- Drives a gripper's rod both ways by air. Datum: the lower stop, piston resting on it, z up.
- Bore 19.975 mm, hard anodised. Upper stop at z = 22.75; stroke 5.25.
- Lower stop: a ring round a well 14 mm across and 3.3 deep.
- Rod: shoulder at z = 17.5, pilot 6.96 × 3, M6 stud reaching 12.5 below the shoulder.
- It carries an O-ring 16 × 2, a ring magnet 18 × 12 × 5, a washer 19 × 10.2 × 1.5 above the magnet that must not press on it, and a rubber ring 19 × 9.5 × 1.5 at each end.
- Air holes at z = 1.2 and 18. The bore is relieved up to z = 3, where the O-ring cannot seal.
- Force 188 N; side load estimated at 60 N.
- Tightened from below.
- 2,000 a year.

The piston slides directly on the anodised bore, so it is brass C360: it runs well there, turns fast and leaves the magnet's field alone. The skirt is 19.9 mm across and 7.9 mm long. At the lower stop, the groove, the chamfers and the relieved bore leave 3.4 mm of it bearing, so 60 N gives 60/(19.9 × 3.4) = 0.9 MPa.

The O-ring groove, 16.4 mm across its floor, squeezes the ring 10% to keep friction low. It starts at z = 3.3, just above the relieved bore.

Above the skirt, a hub 5.1 mm high carries the 5 mm magnet, so the washer rests on brass. Necks of 9.9 mm hold the rubber rings.

The rod's thread is blind, so no air can leak along it. Below, a 10 mm hexagon takes a socket. It is 2.5 mm high and drops into the well with 0.8 mm to spare for squeezed rubber. Its corners keep the lower ring on.

All running faces are turned in one chucking.

CAD program (build123d, mm):

```python
"""Piston: origin on its underside, 2.5 mm below the brief's datum when it rests on the lower stop."""

from build123d import *

TAP_DRILL = {4: 3.3, 5: 4.2, 6: 5.0}
EDGE = 0.3  # broken edges and small lead-ins
BORE_D = 20
PILOT_SEAT_D = 7
STUD_M = 6
BUMPER_T = 1.5
MAGNET_BORE = 12
MAGNET_H = 5
HOLDER_T = 1.5
PISTON_D, SKIRT_TOP = BORE_D - 0.1, 11.9  # the skirt and the rod guide share all side load
HEX_AF, HEX_D, HEX_L = 10, 11.5, 2.5  # for a 10 mm socket; its corners keep the lower bumper on
NECK_D = 9.9  # each bumper is stretched onto a neck
HUB_D, HUB_L = MAGNET_BORE - 0.15, MAGNET_H + 0.1
SKIRT_Z, HUB_TOP = HEX_L + BUMPER_T, SKIRT_TOP + HUB_L
PISTON_L = HUB_TOP + HOLDER_T + BUMPER_T
PISTON_GROOVE_D, PISTON_GROOVE_Z, PISTON_GROOVE_W = 16.4, 5.8, 2.7
SOCKET_DEPTH, PISTON_TAP_DEPTH, PISTON_DRILL_DEPTH = 3.5, 14, 15.6


def half_section(points):
    """A turned piece's half section from (radius, z) corners."""
    with BuildSketch(Plane.XZ) as section:
        with BuildLine():
            Polyline(*points, close=True)
        make_face()
    return section.sketch


r, groove, head, neck, hub, socket = (d / 2 for d in (PISTON_D, PISTON_GROOVE_D, HEX_D, NECK_D, HUB_D, PILOT_SEAT_D))
groove_top = PISTON_GROOVE_Z + PISTON_GROOVE_W
with BuildPart() as piston:
    # Head, lower neck, skirt with the seal's groove, the magnet's hub, upper neck
    revolve(half_section([
        (0, 0), (head - 2 * EDGE, 0), (head, 2 * EDGE), (head, HEX_L), (neck, HEX_L), (neck, SKIRT_Z),
        (r - EDGE, SKIRT_Z), (r, SKIRT_Z + EDGE),
        (r, PISTON_GROOVE_Z), (groove, PISTON_GROOVE_Z), (groove, groove_top), (r, groove_top),
        (r, SKIRT_TOP - EDGE), (r - EDGE, SKIRT_TOP), (hub, SKIRT_TOP),
        (hub, HUB_TOP - EDGE), (hub - EDGE, HUB_TOP), (neck, HUB_TOP),
        (neck, PISTON_L - EDGE), (neck - EDGE, PISTON_L), (0, PISTON_L),
    ]), Axis.Z)

    # Socket for the rod's pilot, and a blind thread that no air can pass; it takes thread locker
    with Locations((0, 0, PISTON_L)):
        CounterSinkHole(socket, socket + EDGE, SOCKET_DEPTH, 90)
        Hole(STUD_M / 2, PISTON_TAP_DEPTH)
        Hole(TAP_DRILL[STUD_M] / 2, PISTON_DRILL_DEPTH)

    # Hexagon on the head
    with BuildSketch():
        Circle(r)
        RegularPolygon(HEX_AF / 2, 6, major_radius=False, mode=Mode.SUBTRACT)
    extrude(amount=HEX_L, mode=Mode.SUBTRACT)

result = piston.part
```
